Four of these carry the control board of a toy quadcopter, so 240,000 are needed a year. The board holds a gyro, and the motors shake the frame at 60 to 80 Hz and at 390 to 490 Hz. As little of that as possible may reach it.

The board is 0.8 mm thick with a 4 mm hole at each place. Through the hole stands a plastic post, 2.8 mm across and 2.9 mm tall, rising from a shoulder 4.6 mm across. The board's underside is to lie 1.2 mm above the shoulder. A screw with a 4 mm washer closes down on the post's top.

Board and post must never touch, even in a 1 m fall. Within 3.3 mm of the hole's middle the board is free of parts. Each mount has to go into the board by hand and stay there while the board is lowered onto its posts.

The board should float on something soft on every side, so I choose a silicone spool that buttons into the hole. It is 6 mm across and 3.2 mm tall, with a groove 0.8 mm wide and 4 mm across that fits the board exactly. A 2.8 mm bore fits the post. That leaves 0.6 mm of silicone between post and board sideways and 1.2 mm above and below.

The post is 2.9 mm tall and the spool 3.2, so the washer squeezes it by 0.3 mm and then stops on the post. The preload is therefore the same however hard the screw is driven. Squeezed, the spool leaves about 1.05 mm above and below the board, which so lies some 0.15 mm lower than asked. The 1.2 mm of air under the board's switch keeps it from touching, but the height is missed. The post must become 3.2 mm tall and each flange 1.35 mm thick: 3.5 mm squeezed by 0.3, less the board's 0.8, leaves 1.2 mm on each side.

The washer must change too. At 4 mm it ends at the hole's edge, so in a fall upside down only the soft flange holds the board on its posts. A 5 mm washer reaches 0.5 mm over the board all round and stays clear of its parts.

Rims rounded by 0.5 mm help the flange through the hole, and the 1 mm overlap keeps it there during assembly. Silicone stretches enough to strip from the ring that forms the groove. How much shaking still gets through has to be measured on the aircraft.

The part in CadQuery (millimetres):

```python
"""Board mount. A soft spool that keeps the motors' shaking from the gyro."""

import cadquery as cq

BOARD = (44, 38, 0.8)
MOUNT_HOLE = 4
MOUNT_D = 6
MOUNT_FLANGE = 1.2
POST_TIP = 2.8

mount = (
    cq.Workplane("XY")
    .circle(MOUNT_D / 2)
    .extrude(2 * MOUNT_FLANGE + BOARD[2])
    .edges("%CIRCLE")
    .fillet(0.5)
)
groove = (
    cq.Workplane("XY")
    .workplane(offset=MOUNT_FLANGE)
    .circle(MOUNT_D / 2)
    .circle(MOUNT_HOLE / 2)
    .extrude(BOARD[2])
)
mount = mount.cut(groove).faces(">Z").workplane(origin=(0, 0, 0)).hole(POST_TIP)

result = mount
```
